A crane's lifting frame has two long beams, hollow sections 250 × 250 mm with 12 mm walls, centred 525 mm either side of its middle, so 800 mm is free between them. The load hangs from pins on lugs outside the beams, 720 mm from the middle. One member is wanted between the beams at each pair of pins, to keep them from twisting. A badly placed container pulls 180 kN on each of two opposite pins. A flat deck lies over the beams, so nothing may stand above them. Outdoor use with daily knocks; 200 a year.

Each pin pulls 720 − 525 = 195 mm outside its beam's centre and twists it with 180 × 0.195 = 35 kN m. The two twists are equal and opposite, so a straight member between the beams can balance them, and it sees the same bending all along.

A hollow section suits that. I take 150 × 250 × 12 in S355, standing upright: 35 kN m / 517,000 mm³ = 68 MPa, which leaves room for knocks and for the welds at its ends.

The height of 250 mm matches the beams. Its top and bottom walls therefore lie in line with theirs, where the twist can pass straight through, and the deck lies flat. It is 812 mm long over its top and bottom walls and 800 mm between the beams' faces, with no holes, and welded all round.

Ends sawn square don't reach the beams at those two walls. The beams' corners are rounded by about 36 mm, which leaves a gap of 9 mm at the inner face of each wall and 36 mm at the outer. So I have the ends plasma cut to the beams' outline, and let these two walls run on by 6 mm. That leaves 3 mm at the inner face, which a welder can close from outside, and 30 mm at the outer, which lets the torch down to it. The groove is filled with weld to the full 12 mm and ground flush for the deck.

Two things follow. The mill may round the beams' corners by anything from 29 to 43 mm, so the radius is measured on each delivery and the ends are cut to suit, with the same 3 mm left open. And the member can't be lowered between fixed beams: they are pushed up to its ends from the sides.

CAD program (CadQuery, mm):

```python
"""Head cross member. Ties the head beams behind two lugs. Drawn on end: its length runs along z, from its middle, and y points up in the frame."""

import cadquery as cq

HEAD_BEAM_X = 525
HEAD_BEAM_W = 250
HEAD_BEAM_H = 250
HEAD_WALL = 12
HEAD_CROSS_W = 150
HEAD_CORNER_R = 3 * HEAD_WALL  # the beams' true outer corners, to be measured on each delivery
LIP = 6  # top and bottom walls run on by this over the beams' corners, and leave 3 open for the root of the weld


def hollow_section(w, h, wall, length):
    """A rectangular hollow section, EN 10219. Its corners are drawn with twice the wall as radius; at 12 mm the standard has about three times."""
    outside = cq.Workplane("XY").box(w, h, length).edges("|Z").fillet(2 * wall)
    inside = cq.Workplane("XY").box(w - 2 * wall, h - 2 * wall, length).edges("|Z").fillet(wall)
    return outside.cut(inside)


piece = hollow_section(HEAD_CROSS_W, HEAD_BEAM_H, HEAD_WALL, 2 * (HEAD_BEAM_X - HEAD_BEAM_W / 2 + LIP))

# Both ends are cut to the outline of the beams
beams = (
    cq.Workplane("YZ")
    .pushPoints([(0, -HEAD_BEAM_X), (0, HEAD_BEAM_X)])
    .rect(HEAD_BEAM_H, HEAD_BEAM_W)
    .extrude(HEAD_CROSS_W, both=True)
    .edges("|X")
    .fillet(HEAD_CORNER_R)
)

result = piece.cut(beams)
```
